To fold the edge of a car door, a robot presses a roller into narrow places, and this shank holds the roller head away from the robot's flange. Measured from the flange, a steel plate ends at 16 mm and the steel roller block begins at 365 mm. Each has a 30 mm bore, 12 mm or more deep, on the common axis. The block is 56 × 50 mm, and the shank should be slimmer than that all round. One roller at a time presses with 2 kN parallel to the axis, 59 mm beside it. The joints are permanent. 400 a year.

The force acts beside the axis, so it bends the shank evenly along its length with 2,000 × 0.059 = 118 N m. A solid round bar of 44 mm sees 14 MPa from that. Stiffness matters more: over the free 349 mm the end moves sideways by about 0.19 mm, little enough for a hem. A bar of 30 mm would move almost five times as far.

The diameter also leaves 3 mm at the block's narrow sides for a weld. S355 is used because it welds well and the stress asks for nothing stronger.

At each end a spigot of 29.9 mm, 12 mm long, enters the bores. It sets the two parts in line, and the shoulder sets their distance before welding. The shank is turned on the tailstock and blackened after welding.

CAD program (CadQuery, mm):

```python
"""Tool shank."""

import cadquery as cq

LEAD_IN = 0.5
TOOL_PLATE, SHANK, SHANK_SPIGOT, SHANK_END = (190, 16), 44, (30, 12), 365

spigot_radius = (SHANK_SPIGOT[0] - 0.1) / 2
bottom = TOOL_PLATE[1] - SHANK_SPIGOT[1]
top = SHANK_END + SHANK_SPIGOT[1]

# Half section (r, z), with a lead-in on each corner that stands out
SHANK_PROFILE = [
    (0, bottom),
    (spigot_radius - LEAD_IN, bottom),
    (spigot_radius, bottom + LEAD_IN),
    (spigot_radius, TOOL_PLATE[1]),
    (SHANK / 2 - LEAD_IN, TOOL_PLATE[1]),
    (SHANK / 2, TOOL_PLATE[1] + LEAD_IN),
    (SHANK / 2, SHANK_END - LEAD_IN),
    (SHANK / 2 - LEAD_IN, SHANK_END),
    (spigot_radius, SHANK_END),
    (spigot_radius, top - LEAD_IN),
    (spigot_radius - LEAD_IN, top),
    (0, top),
]

result = (
    cq.Workplane("XZ")
    .polyline(SHANK_PROFILE)
    .close()
    .revolve(360, (0, 0, 0), (0, 1, 0))
)
```
